This cap shuts the back end of a small air cylinder and lets in the air that drives the piston forward, at up to 0.9 MPa and 1.35 MPa at proof. Measured forwards from its outer face, the tube starts at 16 mm, is 22 mm outside and 20.8 mm inside over its last 6.5 mm, with a 19 × 1 mm O-ring as the seal; the G1/8 port faces up at 8 mm and needs 8 mm of full thread and a 15 mm sealing face. The piston's 18 mm bumper stops 0.4 mm short of the cap's inner end at 22.5 mm, while an 11 mm boss and a 10 mm hub on it reach 4.6 mm further in; a moving plate passes round the cap with a round-bottomed notch 43 mm wide, and 1,200 are made a year.

Pressure tries to push this cap out of the tube: 340 mm² × 1.35 MPa = 459 N at proof. The tube's 0.6 mm wall can be rolled into a turned groove, which needs no screws or tie rods; its hold is still to be tested. I turn the cap from 6061-T6 bar, then mill the flats and the port.

The groove is 3 mm long: 2 mm flat at full depth, then a 1 mm ramp. Beyond it the 20.75 mm spigot carries the O-ring in a 19.2 mm groove, which squeezes the 1 mm cord to 0.8 mm.

Four flats 25 mm apart on a 29.5 mm round give the port a face about 15.7 mm wide, and the round corners clear the moving notch by 6.75 mm.

A stepped chamber, drilled 18 mm deep, does two jobs. Its first 7 mm are 12 mm wide and clear the piston's boss and hub, with 2.4 mm left beyond the end of the hub. From there an 8 mm drilling carries on and meets the port so that air reaches the piston. A chamber 12 mm wide all the way would break into the port's thread 6.5 mm down, and the last 1.5 mm of the 8 mm asked for would not be complete all round. The 8 mm drilling meets the thread 8.5 mm down, so the port has its 8 mm of full thread. The drill's point stops 3.0 mm short of the outer face.

The part in CadQuery (millimetres):

```python
"""Rear cap. Its outer face is at z = 0; Z points forwards and Y up."""

from math import radians, tan
import cadquery as cq

G_EIGHTH = (9.73, 0.907, 8.8)  # ISO 228 G1/8 port
DRILL_POINT = 140
FINE_LEAD_IN = 0.3
CAP_D, CAP_FLATS, CAP_L, CAP_CHAMFER = 29.5, 25, 15.5, 1  # each flat holds the 15 mm sealing face of an ISO 16030 port
COLLAR_D, COLLAR_L = 24, 0.5
SOCKET_D = 20.8
SPIGOT_D, SPIGOT_L = 20.75, 6.5
ROLL_DEPTH, ROLL_FLAT, ROLL_L = 0.5, 2, 3  # groove that the tube is rolled into
ORING_GROOVE_D, ORING_GROOVE_W, ORING_LAND = 19.2, 1.3, 0.8
CHAMBER_D, CHAMBER_MOUTH, REAR_CHAMBER_DEPTH = 12, 1, 7  # room for the piston's boss and hub
FEED_D, FEED_DEPTH = 8, 18  # carries the chamber on to the port, narrow enough to spare its thread; the depth counts from the inner end
PORT_AT = 8  # from the outer face
PORT_THREAD, PORT_TAP_LEAD = 8, 2.7  # full thread for an ISO 1179 or ISO 16030 stud; the tap's lead runs on into the chamber
PORT_TAPPED = PORT_THREAD + PORT_TAP_LEAD
PORT_DRILLED = PORT_TAPPED + 2
COLLAR_END = CAP_L + COLLAR_L
SPIGOT_END = COLLAR_END + SPIGOT_L
ORING_AT = SPIGOT_END - ORING_LAND - ORING_GROOVE_W / 2


def point_length(d):
    return d / 2 / tan(radians(DRILL_POINT / 2))


def half_section(points):
    """The (radius, z) section of a round piece."""
    return cq.Workplane("XZ").polyline(points).close()


def cap_blank(sunk=0):
    """The cap before its chamber is drilled, from the outer face at z = -sunk to the spigot that carries the tube."""
    r, roll = SPIGOT_D / 2, SOCKET_D / 2 - ROLL_DEPTH
    groove_r = ORING_GROOVE_D / 2
    groove_start, groove_end = ORING_AT - ORING_GROOVE_W / 2, ORING_AT + ORING_GROOVE_W / 2
    flats = cq.Workplane("XY", origin=(0, 0, -sunk)).rect(CAP_FLATS, CAP_FLATS).extrude(CAP_L + sunk)
    body = (
        cq.Workplane("XY", origin=(0, 0, -sunk))
        .circle(CAP_D / 2)
        .extrude(CAP_L + sunk)
        .edges("%CIRCLE")
        .chamfer(CAP_CHAMFER)
        .intersect(flats)
    )
    spigot = half_section([
        (0, CAP_L), (COLLAR_D / 2, CAP_L), (COLLAR_D / 2, COLLAR_END - FINE_LEAD_IN), (COLLAR_D / 2 - FINE_LEAD_IN, COLLAR_END),
        (roll, COLLAR_END), (roll, COLLAR_END + ROLL_FLAT), (r, COLLAR_END + ROLL_L),
        (r, groove_start), (groove_r, groove_start), (groove_r, groove_end), (r, groove_end),
        (r, SPIGOT_END - FINE_LEAD_IN), (r - FINE_LEAD_IN, SPIGOT_END), (0, SPIGOT_END),
    ]).revolve(360, (0, 0), (0, 1))

    mouth, tap_r, drill_r = CAP_FLATS / 2, G_EIGHTH[0] / 2, G_EIGHTH[2] / 2
    port = (
        cq.Workplane("XY", origin=(0, 0, PORT_AT))
        .polyline([
            (0, mouth), (tap_r + FINE_LEAD_IN, mouth), (tap_r, mouth - FINE_LEAD_IN),
            (tap_r, mouth - PORT_TAPPED), (drill_r, mouth - PORT_TAPPED),
            (drill_r, mouth - PORT_DRILLED), (0, mouth - PORT_DRILLED - point_length(G_EIGHTH[2])),
        ])
        .close()
        .revolve(360, (0, 0), (0, 1))
    )
    return body.union(spigot).cut(port)


chamber_end = SPIGOT_END - REAR_CHAMBER_DEPTH
feed_end = SPIGOT_END - FEED_DEPTH
chamber = half_section([
    (0, SPIGOT_END), (CHAMBER_D / 2 + CHAMBER_MOUTH, SPIGOT_END), (CHAMBER_D / 2, SPIGOT_END - CHAMBER_MOUTH),
    (CHAMBER_D / 2, chamber_end), (FEED_D / 2, chamber_end - point_length(CHAMBER_D - FEED_D)),
    (FEED_D / 2, feed_end), (0, feed_end - point_length(FEED_D)),
]).revolve(360, (0, 0), (0, 1))

result = cap_blank().cut(chamber)
```
